An explosion-proof vehicle has a control chamber with a wiring chamber at each end. This wall separates two of them and carries the sealed bushings through which leads pass.

Requirements, from the middle of the deck's top face:
- Fill the space between side walls 381 mm apart, from the deck to a flange 105 mm above. It is welded all round.
- Locate in two deck slots 30.2 mm long, centred at ±140 mm. The deck is 7.94 mm thick; slot width will suit the wall.
- Take four M25 × 1.5 bushings at ±45 and ±95 mm, 48 mm up, and one M20 × 1.5 at 0, 76 mm up.
- Threads engage over more than 8 mm and at least five turns.
- Withstand 15 bar from one side.
- The flange has M10 holes, open below, along the wall's centreline. They must not link the chambers.
- 120 a year.

The thread rule sets the thickness. Plate of 9.53 mm gives 6.4 turns of 1.5 mm pitch and clears the 8 mm minimum, so the bushings screw straight into the wall and need no bosses. The deck's 7.94 mm plate would fall just short.

Strength then follows. Clamped along its 105 mm height, the wall sees about 0.5 × 1.5 × 105² / 9.53² = 91 MPa at 15 bar. S355 leaves ample room for the material lost to the row of holes.

It is laser-cut flat, 380.9 × 105 mm, and the five entries are tapped in the welded hull, after stress relief. Two tabs, 30 mm long and 5 mm deep, drop into the deck's slots and place the wall without a fixture. They end 2.9 mm short of the deck's underside, which leaves room for a plug weld.

The M10 holes are slightly wider than the wall's edge. An 8 mm seam on each face, run under the flange too, closes them off from both chambers.

The model, in CadQuery:

```python
"""Partition. Has an 8 mm seam on each face all round, under the flange's cross bar too: the two seams close the bar's bolt holes off from both chambers."""

import cadquery as cq

WALL = 9.53
ENTRY = 20
BUSHING = 25
TAB_L = 30
TAB_H = 5
CHAMBER_X = 200
CHAMBER_H = 105
WALL_TABS = (-140, 140)
ENTRY_H = 48
MOTOR_X = 95
SIGNAL_X = 45
BUSHINGS_X = (-MOTOR_X, -SIGNAL_X, SIGNAL_X, MOTOR_X)
UPPER_ENTRY_H = 76


def wall_tabs(*places):
    """Tabs under a wall whose foot lies on y = 0."""
    return (
        cq.Workplane("XY")
        .pushPoints([(x, -TAB_H / 2) for x in places])
        .rect(TAB_L, TAB_H)
        .extrude(WALL)
    )


def cross_wall(thread, places):
    return (
        cq.Workplane("XY")
        .box(2 * (CHAMBER_X - WALL), CHAMBER_H, WALL, centered=(True, False, False))
        .union(wall_tabs(*WALL_TABS))
        .cut(
            cq.Workplane("XY")
            .pushPoints([(x, ENTRY_H) for x in places])
            .circle(thread / 2)
            .extrude(WALL)
        )
    )


wall = cross_wall(BUSHING, BUSHINGS_X).cut(
    cq.Workplane("XY").center(0, UPPER_ENTRY_H).circle(ENTRY / 2).extrude(WALL)
)

result = wall
```
